- The thumb presses this key to start each stroke of an electronic pipette.
- Datum: the inner face of the housing wall, heights positive outward.
- Opening: oval 13.3 x 10.7 mm, in a wall about 1.4 mm thick at this place.
- Inside the wall there is free room for an oval of 15 x 12 mm round the same centre.
- Switch: plunger 2 mm across on the centre line, its top at -2.7 mm; travel 0.25 mm at 2.6 N.
- The key must not fall out, and no tolerance may hold the switch down.
- Gloved thumbs must find it by feel. Wiped with 70% ethanol.
- 10,000 a year.

Frequent pressing by feel calls for a domed cap that stands clear of the wall. This one peaks 3.3 mm above the datum, about 1.9 mm proud, and its edge still stands out after the 0.25 mm travel.

It is moulded in PC-ABS and hollow from behind, with side walls of 1 to 1.3 mm and a top of about 1.5 mm. The oval body measures 12.9 x 10.3 mm, which leaves about 0.2 mm a side in the opening.

A flange 0.8 mm thick, 14.25 x 11.4 mm, keeps the key inside the housing. It sits 0.3 mm below the wall, so tolerances cannot press the key onto its switch. A central stem reaches -2.7 mm and rests on the plunger. The flange, stem and cavity all face the same way, so the tool opens straight.

CAD program (CadQuery, mm):

```python
"""Start key."""

import cadquery as cq

WALL = 1.8
FACE = 9
START_SIZE = (13, 10.4)
KEY_SWITCH_H = 7
KEY_FLOAT = 0.3  # play between flange and wall, so that no tolerance holds the switch down
BOARD_TOP = -2.5
KEY_STEM = FACE - WALL - BOARD_TOP - KEY_SWITCH_H
size = START_SIZE
high = 2.1
dome = 1.2
stem = KEY_STEM

r = size[1] / 2
cap = (
    cq.Workplane("XZ")
    .polyline([(0, high + dome), (0, -stem), (0.9, -stem), (1, high + dome - 1.4), (r - 1.1, high - 0.8), (r - 1, -1.1), (r + 0.5, -1.1),
               (r + 0.5, -KEY_FLOAT), (r - 0.04, -KEY_FLOAT), (r - 0.08, high)])
    .bezier([(r - 0.08, high), (r - 0.3, high + dome), (0, high + dome)])
    .close()
    .revolve(360, (0, 0, 0), (0, 1, 0))
)
stretch = cq.Matrix([
    [size[0] / size[1], 0, 0, 0],
    [0, 1, 0, 0],
    [0, 0, 1, 0],
])

result = cq.Workplane(obj=cap.val().transformGeometry(stretch))
```
